A toy cat's face is a dark panel on which eyes squeezed shut, a nose, a mouth and two whiskers a side light up. The panel fills an opening about 71 mm wide in a surrounding frame. From the midpoint between its two fixing screws the opening runs 14.7 mm down and 21.6 mm up. Six tabs of the frame support the panel 1.4 mm below the frame's front, with which it should lie flush.

The screws, 2.2 mm, come from behind at 14 mm to each side and must not show. They enter from a plane 6.6 mm behind the front and reach 4.5 mm further. Seven lamps shine from behind, two at each eye, one at each pair of whiskers and one at the mouth, through a separate light spreader. The screws, 6.5 mm long, first pass a 1 mm board and the 1 mm floors of two cups on the spreader. The cups are 4.7 mm wide inside, and what the screws bite into must fit in them. An infrared receiver 12 mm above the midpoint looks out through the panel itself. Light should also show in a thin gap all round. Children touch it; 60,000 are made a year.

The panel must look black yet let infrared through, which settles the material: polycarbonate with a dye that passes infrared, injection moulded. It is 1.4 mm thick to lie flush on the tabs, and about 70 mm wide, which leaves a 0.5 mm gap all round for light.

The features are slots cut right through: 2.9 mm wide for the eyes, 1.7 mm for whiskers and mouth, and a 2.4 mm round nose. The mouth's lines close on themselves, so its middle would drop out. Two bridges, 0.8 mm wide and 0.8 mm thick, hold it, sunk 0.6 mm below the front so that they hardly show.

On the back stand two bosses 5.2 mm long. Their screw holes are 5.6 mm deep, 1.1 mm more than the screw enters, and stop 1 mm short of the plate's front, which stays whole.

The holes are 1.9 mm wide at the mouth, because polycarbonate wants about 0.85 of the screw's 2.2 mm, or 1.87 mm. The 1.75 mm that suits ABS would be too tight, and the bosses might crack round the screws in time. The bosses' walls are about 1.4 mm thick at the root, as thick as the plate, where some 60% of it, or 0.84 mm, is the rule; walls that thin would be weak round a screw. To keep down the sink marks that could betray the screws on the front, a groove 0.4 mm deep and 1 mm wide runs in the plate's back round each boss, and the screw hole goes as deep as the groove. The largest ball that fits into the plastic where boss and plate meet is then 1.5 mm wide, close to the plate's 1.4 mm; without the groove and the deeper hole it would be 1.8 mm. A faint mark may remain, so the fronts of the first mouldings must be looked at.

CAD program (CadQuery, mm):

```python
"""Face plate: x across, y up, z out of the front, which lies on z = 0. The midpoint between the screws is at x = 0, y = 20."""

import math
import cadquery as cq

DRAFT, LEAST_DRAFT = 0.7, 0.55
BOSS_D = 4.8  # for 2.2 mm tapping screws
PILOT_D = 1.9  # about 0.85 of the screw's diameter, for polycarbonate
SHORT_SCREW = 6.5
TIP_ROOM = 1.1  # takes the screw holes as deep as the grooves
PLATE_OUTLINE = [(0, 5.5), (12, 5.7), (24, 7.5), (33.5, 11.5), (36, 19), (34.3, 28), (30.5, 36.5), (22, 40.5), (11, 41.4), (0, 41.4)]
PLATE_T = 1.4
PLATE_GAP = 0.25
EYE, EYE_W = [(21, 34.3), (9, 28), (21.4, 24)], 2.9
WHISKERS, LINE_W = [[(21.4, 19.3), (30.4, 20.3)], [(21.4, 16.3), (30.4, 15.4)]], 1.7
LIP = [(0, 23), (3.6, 20.6), (7, 22.8)]
NOSE, NOSE_D = (0, 23.5), 2.4
TONGUE = [(0, 15.8), (2.4, 17.1), (4.2, 20.4)]
MOUTH_BRIDGE_Y, MOUTH_BRIDGE_T = (18.3, 19.1), 0.8  # two sunk bridges hold the middle of the mouth
FACE_SCREWS = [(-14, 20), (14, 20)]
FACE_BOSS_DEPTH = 6.6
GROOVE_D, GROOVE_DEPTH = 6.5, 0.4  # round each boss, against sink marks on the front
CUP_FLOOR = 1
THIN_BOARD = 1.0


def rounds(z, places, d, height, draft):
    """Feature: bosses or holes of diameter d at z, upward. Draft narrows them away from it."""
    far = d / 2 - height * math.tan(math.radians(draft))
    cone = cq.Solid.makeCone(d / 2, far, height)
    return cq.Workplane("XY", origin=(0, 0, z)).pushPoints(places).eachpoint(lambda loc: cone.moved(loc), True)


def inset_points(half, inset):
    """A half outline moved inward."""
    ring = [cq.Vector(-half[1][0], half[1][1]), *map(cq.Vector, half), cq.Vector(-half[-2][0], half[-2][1])]
    out = []
    for a, b, c in zip(ring, ring[1:], ring[2:]):
        way = ((b - a).normalized() + (c - b).normalized()).normalized()
        shift = inset / math.sqrt(way.dot((b - a).normalized()))
        out.append(cq.Vector(b.x - way.y * shift, b.y + way.x * shift))
    return out


def outline(half, inset=0, z=0, joint=5):
    """A smooth closed outline from the control points of its right half: two splines, which meet at the point 'joint' and at its mirror image."""
    right = inset_points(half, inset)
    left = [cq.Vector(-point.x, point.y) for point in right]
    wp = cq.Workplane("XY", origin=(0, 0, z))
    for p in (left[joint + 1:0:-1] + right[:joint + 2], right[joint - 1:-1] + left[:joint - 2:-1]):
        # the knots of a uniform cubic B-spline, and its slopes at the ends
        knots = [(a + b * 4 + c) * (1 / 6) for a, b, c in zip(p, p[1:], p[2:])]
        slopes = [(p[2] - p[0]) * 0.5, (p[-1] - p[-3]) * 0.5]
        wp = wp.spline(
            [(k.x, k.y) for k in knots],
            tangents=[(s.x, s.y) for s in slopes],
            parameters=[float(i) for i in range(len(knots))],
            scale=False,
        )
    return wp.wire()


def slot(a, b, width):
    """A straight window with round ends about a and b."""
    dx, dy = b[0] - a[0], b[1] - a[1]
    return (
        cq.Workplane("XY")
        .center((a[0] + b[0]) / 2, (a[1] + b[1]) / 2)
        .slot2D(math.hypot(dx, dy) + width, width, math.degrees(math.atan2(dy, dx)))
        .extrude(-PLATE_T)
    )


def arc_slot(a, b, c, width):
    """A curved window with round ends about a and c."""
    return cq.Workplane("XY").moveTo(*a).threePointArc(b, c).wire().offset2D(width / 2).extrude(-PLATE_T)


def face_windows():
    """Eyes, whiskers, nose and mouth: the openings that the lamps shine through."""
    windows = arc_slot(*LIP, LINE_W)
    for line, width in ((EYE[:2], EYE_W), (EYE[1:], EYE_W), (TONGUE[1:], LINE_W), *((whisker, LINE_W) for whisker in WHISKERS)):
        windows = windows.union(slot(*line, width))
    x, y = TONGUE[1]
    return (
        windows.mirror("YZ", union=True)
        .union(arc_slot((-x, y), TONGUE[0], (x, y), LINE_W))
        .union(cq.Workplane("XY").moveTo(*NOSE).circle(NOSE_D / 2).extrude(-PLATE_T))
    )


plate = outline(PLATE_OUTLINE, PLATE_GAP, -PLATE_T).extrude(PLATE_T).cut(face_windows())

bridges = cq.Workplane("XY", origin=(0, MOUTH_BRIDGE_Y[0], -PLATE_T)).box(
    2 * LIP[-1][0], MOUTH_BRIDGE_Y[1] - MOUTH_BRIDGE_Y[0], MOUTH_BRIDGE_T, centered=(True, False, False)
)
plate = plate.union(bridges)

plate = plate.cut(rounds(-PLATE_T, FACE_SCREWS, GROOVE_D, GROOVE_DEPTH, DRAFT))

# screw bosses: they stand on the grooves' floors
boss_height = FACE_BOSS_DEPTH + GROOVE_DEPTH - PLATE_T
pilot_depth = SHORT_SCREW - THIN_BOARD - CUP_FLOOR + TIP_ROOM
lead_in = 0.3
plate = (
    plate.union(rounds(-FACE_BOSS_DEPTH, FACE_SCREWS, BOSS_D - 0.4, boss_height, -DRAFT))
    .cut(rounds(-FACE_BOSS_DEPTH, FACE_SCREWS, PILOT_D, pilot_depth, LEAST_DRAFT))
    .cut(rounds(-FACE_BOSS_DEPTH, FACE_SCREWS, PILOT_D + 2 * lead_in, lead_in + 0.1, 45))
)

result = plate
```
